Behind the paint needle of a spray gun sits a collar that the trigger moves. A cross pin in the trigger pushes its front face back, and a spring returns it.

Datum: the rear of the cross pin at rest. Distances are backwards.
- The collar's front face rests 0.6 mm behind the pin, so that air starts before paint.
- The stop is the end of a tube, 6.2 mm inside and 8 mm outside, at 28.35 mm. The stroke is 2.7 mm.
- The body guides the collar in a 7.5 mm bore, from 7.5 to 22 mm.
- The spring, 6 mm outside and 4 mm inside, lies in the tube and pushes forward with 30 to 38 N.
- The needle is 3 mm stainless wire, enters from the front, and must stay fixed for life.

A hard squeeze on the trigger drives the collar against the stop with 640 N. We build 20,000 guns a year, with one collar each.

The collar takes the squeeze from pin to stop, so that the needle's joint does not have to. It is turned from brass C360, which slides well in its bore, and chromed with the socket masked.

Its length follows from the gaps: 28.35 - 0.6 - 2.7 = 25.05 mm. At 7.45 mm diameter it has 0.05 mm of play, and it covers the full 14.5 mm of guide at both ends of the stroke. The rear face meets the tube's end on about 11 mm², so 640 N gives 58 MPa.

The needle is pressed into a socket reamed to 2.97 mm for 6 mm, and stands on a flat floor at 6.5 mm. The spring therefore closes the needle through solid metal, and the press fit only has to draw it back.

A 3.8 mm spigot, 4 mm long, enters the spring and keeps it central.

The part in FreeCAD (millimetres):

```python
"""Needle collar. The trigger's pin pushes its front and the tube, which is the shank of a knob, stops its back, so a hard pull does not load the press fit.

z runs backwards from the collar's front face, which rests 0.6 mm behind the rear of the pin.
REAR_X, LIFTER_X, KNOB_END and COLLAR_X are measured backwards from the front face of the gun's body.
"""

import FreeCAD as App
import Part
from FreeCAD import Vector

REAR_X = 80.5
LIFTER_X = 39  # the trigger's lower pin
PIN_D = 7
WIRE_SOCKET = (2.97, 6)
SOCKET_DRILL = (2.85, 6.5)
LEAD_GAP, STROKE = 0.6, 2.7  # air-only gap, needle's stroke
COLLAR_D, COLLAR_SPIGOT = 7.45, (3.8, 4)  # the spigot centres the spring
KNOB_AT = 15.3
KNOB_SHANK = 25
PIN_PLAY = 0.1
KNOB_END = REAR_X + KNOB_AT - KNOB_SHANK
COLLAR_X = LIFTER_X + (PIN_D - PIN_PLAY) / 2 + LEAD_GAP
COLLAR_L = KNOB_END - STROKE - COLLAR_X


def turned(*corners):
    """A solid of revolution about z through corners (diameter, z)."""
    points = [Vector(d / 2, 0, z) for d, z in corners]
    profile = Part.Face(Part.makePolygon(points + points[:1]))
    return profile.revolve(Vector(0, 0, 0), Vector(0, 0, 1), 360)


spigot, long = COLLAR_SPIGOT
part = turned((0, 0), (COLLAR_D - 0.4, 0), (COLLAR_D, 0.2), (COLLAR_D, COLLAR_L - 0.1), (COLLAR_D - 0.2, COLLAR_L),
              (spigot, COLLAR_L), (spigot, COLLAR_L + long - 0.5), (spigot - 1, COLLAR_L + long), (0, COLLAR_L + long))

# the blind hole that a wire is pressed into
for diameter, depth in (SOCKET_DRILL, WIRE_SOCKET):
    part = part.cut(Part.makeCylinder(diameter / 2, depth))

result = part
Part.show(result)
```
